The stator of a single-phase, four-pole fan motor is a stack 9 mm high, built from this sheet. The stack is glued on a 10 mm tube and stands inside a ring magnet with a 26.5 mm bore that turns at 8,000 rpm. Four coils, each of 60 turns of 0.28 mm wire, are machine wound in place over plastic liners 0.75 mm thick. A motor of this kind has a dead point, and the rotor must come to rest away from it. The sheets must stay together and in line without a separate fastener. The sheets are for 200,000 fans a year.

At 8,000 rpm the field alternates at 267 Hz, so the core has to be laminated. I use coated electrical steel M400-50A, 0.5 mm thick, 18 sheets to a stack, and at 3.6 million a year a progressive die both cuts and stacks it.

The four pole faces start at 12.85 mm radius, 0.4 mm from the magnet, and fall away to one side until the gap is about 0.7 mm. The magnet settles towards the narrow side, off the dead point. The teeth are 3 mm wide. The slots run from 6.6 to 11.1 mm radius, which leaves 3 mm for the turns between the liners, and open 2.4 mm wide for the winding needle.

Four half-sheared pegs at the roots of the teeth, 0.25 mm high and 0.02 mm tight, lock each sheet to the last. They also keep all the sheets one way up, which the lopsided poles need. With pegs on every sheet, though, the die would lock each stack to the next and the stacks would not part. So one sheet in 18, the end one whose pegs would stand out of the stack, has four 0.9 mm holes right through in place of its pegs; its neighbour's pegs still grip in them. The die cuts it first for each stack. The program builds it as `end_sheet`, and the other 17 as `result`. The bore is 10.06 mm, for glue.

CAD program (FreeCAD, mm):

```python
"""Lamination."""

from math import cos, radians, sin

import FreeCAD as App
import Part
from FreeCAD import Vector

GLUE = 0.03
SHEET_T = 0.5
LOCK_R, LOCK_D, LOCK_H, LOCK_TIGHT = 6.7, 0.9, 0.25, 0.02
STATOR_R, SHOE_R, RING_R, TOOTH_W, OPENING = 12.85, 11.1, 6.6, 3, 2.4
TUBE_D = 10


def polar(r, angle):
    return Vector(r * cos(radians(angle)), r * sin(radians(angle)), 0)


def slot():
    """The room between two teeth."""
    corner = Part.makeBox(SHOE_R, SHOE_R, SHEET_T, Vector(TOOTH_W / 2, TOOTH_W / 2, 0))
    ring = Part.makeCylinder(SHOE_R, SHEET_T).cut(Part.makeCylinder(RING_R, SHEET_T))
    return ring.common(corner)


outline = []
for a in range(0, 360, 90):  # each pole falls away to one side, so that the rotor parks off its dead point
    start, end = polar(STATOR_R, a - 42), polar(STATOR_R - 0.3, a + 42)
    outline.append(Part.Arc(start, polar(STATOR_R - 0.08, a), end).toShape())
    outline.append(Part.LineSegment(end, polar(STATOR_R, a + 48)).toShape())
sheet = Part.Face(Part.Wire(outline)).extrude(Vector(0, 0, SHEET_T))

for k in range(4):
    sheet = sheet.cut(slot().rotated(Vector(0, 0, 0), Vector(0, 0, 1), 90 * k))

opening = Part.makeBox(5, OPENING, SHEET_T, Vector(SHOE_R + 0.5 - 5 / 2, -OPENING / 2, 0))
for k in range(4):
    sheet = sheet.cut(opening.rotated(Vector(0, 0, 0), Vector(0, 0, 1), 45 + 90 * k))
sheet = sheet.removeSplitter()
upright = [e for e in sheet.Edges if e.BoundBox.ZLength > SHEET_T / 2]
sheet = sheet.makeFillet(0.25, upright)
sheet = sheet.cut(Part.makeCylinder(TUBE_D / 2 + GLUE, SHEET_T))

# Half-sheared pegs: the die presses each sheet on to the last, all one way up
locks = [polar(LOCK_R, a) for a in range(0, 360, 90)]
sheet = sheet.multiFuse(
    [Part.makeCylinder((LOCK_D + LOCK_TIGHT) / 2, SHEET_T + LOCK_H, p) for p in locks]
).removeSplitter()
for p in locks:
    sheet = sheet.cut(Part.makeCylinder(LOCK_D / 2, LOCK_H, p))

# The first sheet of each stack has holes right through and no pegs, so that the stacks part
result = sheet  # the other 17 of a stack
Part.show(result)
```
